- Covers the joint between the round faceplate and the top shell of a floor robot. Seen from above, touched now and then.
- Datum: the body's vertical axis, heights from the floor.
- Faceplate edge: radius 148.9 mm, top at 77.2 mm.
- Shell: flat seat at 74.7 mm, starting from a small step at radius 149. At the front the shell ends at radius 152. Behind the bumper the seat runs on to a raised rim at radius 153.9.
- A moving bumper passes in front. Pushed fully in, its lip comes to 152.5 mm from the axis.
- No load beyond wiping and handling; indoor use.
- 60,000 a year.

The ring has to fill the seat at the front without touching the bumper. I make its outside radius 152 mm, flush with the shell's front edge, which leaves 0.5 mm to the pushed lip when the ring is centred. Behind the bumper a groove 1.9 mm wide stays open between ring and rim. The inside radius is 149.7 mm. That 0.7 mm of play at the step allows for shrinkage, which on a moulded ring 300 mm across can vary by a few tenths. But it also lets the ring sit 0.7 mm too far forward, at 152.7 mm, where the pushed lip would strike it by 0.2 mm. The step alone can't place it, so I have the ring glued in a jig that centres it on the shell within 0.2 mm. Off by that much it reaches 152.2 mm, or 152.35 mm if it also comes out 0.3 mm large across, and the pushed lip still clears it by 0.15 mm.

It is 2.5 mm high, so its top comes level with the faceplate's edge at 77.2 mm. A small bevel breaks the outer top edge.

ABS suits a light cosmetic piece. With a plain section of 2.3 x 2.5 mm and no undercut, a two-plate mould makes it, and its flat underside gives the adhesive a full seat.

CAD program (OpenSCAD, mm):

```openscad
// Trim ring.

$fn = 360;

LID_Z = 76.5;
FACE_R = 149;
RING_R = 152;
RING_PLAY = 0.7;  // for shrinkage; a jig centres the ring on the shell within 0.2 as it is glued
CROWN_DROP = 1.3;

z = LID_Z - CROWN_DROP - 0.5;

translate([0, 0, z])
    rotate_extrude()
        polygon([
            [FACE_R + RING_PLAY, 0],
            [RING_R, 0],
            [RING_R, 2],
            [RING_R - 0.6, 2.5],
            [FACE_R + RING_PLAY, 2.5]
        ]);
```
